- Closes the greasing hole on top of a valve's handle hub and keeps dirt out. It is removed by hand at service.
- Datum: the hub's flat crown, 18 mm across.
- Hole: M8 x 1 in steel, countersunk to 8.8 mm at the crown. A greased rod slides across it 4 mm below the crown and must not be touched.
- No pressure or vacuum; finger torque only.
- The hub's top reaches about 110 °C in service, and 150 °C for some hours during a bake.
- Height above the crown: 15 mm at most.
- One per valve, 3,000 a year.

Fingers alone must turn it, and it must stand the hub's heat. I injection mould it in heat-stabilised PA6-GF30, which keeps its shape through a bake.

The head is 13.5 mm across, inside the 18 mm crown, and 2.8 mm high at the middle of its slight dome. Fifty-six fine flutes round the edge give grip without a tool.

The plug is 3.8 mm long, which leaves 0.2 mm before the rod's bore. It is hollow, with a 4 mm bore, so its wall is 2 mm against 2.2 mm in the middle of the head. Walls that even cool together and leave no sink mark on top. Two side jaws form the M8 x 1 thread, which avoids an unscrewing core. A 0.3 mm radius under the head sits in the hole's countersink, so the head lies flat.

The part in CadQuery (millimetres):

```python
"""Cap. The head stands on z = 0, the hollow threaded plug points down."""

import cadquery as cq

EDGE = 0.3
CAP_D, CAP_H, CAP_DOME, CAP_R, RIBS, FLUTE_D = 13.5, 2.2, 0.6, 0.8, 56, 0.4
PLUG_D = 8
PLUG_BORE = 4
PLUG_L = 3.8

# The dome's sphere, and the rim's rounding that touches it and the side
DOME_R = ((CAP_D / 2) ** 2 + CAP_DOME**2) / (2 * CAP_DOME)
DOME_Z = CAP_H + CAP_DOME - DOME_R
RIM_X = CAP_D / 2 - CAP_R
RIM_Z = DOME_Z + ((DOME_R - CAP_R) ** 2 - RIM_X**2) ** 0.5
RIM_SCALE = DOME_R / (DOME_R - CAP_R)
RIM_TOP = (RIM_X * RIM_SCALE, DOME_Z + (RIM_Z - DOME_Z) * RIM_SCALE)

cap = (
    cq.Workplane("XZ")
    .moveTo(0, CAP_DOME)
    .lineTo(PLUG_BORE / 2 - CAP_R, CAP_DOME)
    .tangentArcPoint((PLUG_BORE / 2, CAP_DOME - CAP_R), relative=False)
    .lineTo(PLUG_BORE / 2, -PLUG_L)
    .lineTo(PLUG_D / 2 - 2 * EDGE, -PLUG_L)
    .lineTo(PLUG_D / 2, -PLUG_L + 2 * EDGE)
    .lineTo(PLUG_D / 2, -EDGE)
    .tangentArcPoint((PLUG_D / 2 + EDGE, 0), relative=False)
    .lineTo(CAP_D / 2, 0)
    .lineTo(CAP_D / 2, RIM_Z)
    .tangentArcPoint(RIM_TOP, relative=False)
    .tangentArcPoint((0, CAP_H + CAP_DOME), relative=False)
    .close()
    .revolve(360, (0, 0, 0), (0, 1, 0))
)

flutes = (
    cq.Workplane("XY")
    .workplane(offset=-PLUG_L)
    .polarArray(CAP_D / 2, 180 / RIBS, 360, RIBS)
    .circle(FLUTE_D / 2)
    .extrude(PLUG_L + CAP_H + CAP_DOME)
)

result = cap.cut(flutes)
```
